In a car cassette player a small gear motor moves a steel slide 33.5 mm to and fro through a toothed rack of module 0.8 and 20 degrees pressure angle, stamped in the slide's 0.8 mm wall; this part is the gear between them. Measured from the motor's face, its 3 mm shaft has a flat 1 mm off the axis from 2 to 10 mm out, and the rack's wall lies 7.8 to 8.6 mm out; the shaft's height over the rack can be set to suit, and 7 mm radius round it is free. The motor gives 225 N mm at 20 rpm, the slide needs up to 26 N, the full stroke may take 4 s, the teeth are greased, and the yearly need is 200,000.

Fourteen teeth give a pitch radius of 5.6 mm. The motor then pushes with 225 / 5.6 = 40 N against the 26 N needed, and the stroke takes 0.95 turn, or 2.9 s. The tips reach 6.4 mm, inside the free radius.

The gear has one outline from end to end, so it can be pressed and sintered in steel with teeth and D-bore finished in the die. At this volume that saves cutting every tooth.

It is 3 mm wide, from 6.5 to 9.5 mm off the motor's face, so the thin rack stays on the teeth with about 1 mm to spare on each side. The bore is 3.05 mm with its flat at 1.03 mm: it slips on, the flat drives it, and retaining compound holds it along the shaft. The teeth are 0.08 mm thin for backlash. The load falls on only 0.8 mm of tooth width, so wear needs a life test.

The part in CadQuery (millimetres):

```python
"""Pinion. z runs along the shaft, away from the motor; z = 0 is the gear's near end, 6.5 mm off the motor's face."""

from math import acos, cos, pi, radians, sin, sqrt, tan
import cadquery as cq

MODULE = 0.8
TEETH = 14


def d_shaft(d, flat):
    x = sqrt((d / 2) ** 2 - flat**2)
    return cq.Workplane("XY").moveTo(-x, flat).threePointArc((0, -d / 2), (x, flat)).close()


pitch = MODULE * TEETH / 2
base, root, tip = pitch * cos(radians(20)), pitch - 1.25 * MODULE, pitch + MODULE


def flank(r, side):
    involute = [tan(a) - a for a in (radians(20), acos(min(base / r, 1)))]
    angle = side * ((pi * MODULE / 4 - 0.04) / pitch + involute[0] - involute[1])
    return r * cos(angle), r * sin(angle)


tooth = (
    cq.Workplane("XY")
    .moveTo(*flank(root - 0.2, -1))
    .lineTo(*flank(base, -1))
    .threePointArc(flank((base + tip) / 2, -1), flank(tip, -1))
    .lineTo(*flank(tip, 1))
    .threePointArc(flank((base + tip) / 2, 1), flank(base, 1))
    .lineTo(*flank(root - 0.2, 1))
    .close()
    .extrude(3)
)

result = cq.Workplane("XY").circle(root).extrude(3)
for k in range(TEETH):
    result = result.union(tooth.rotate((0, 0, 0), (0, 0, 1), 360 / TEETH * k))

result = result.cut(d_shaft(3.05, 1.03).extrude(3))
```
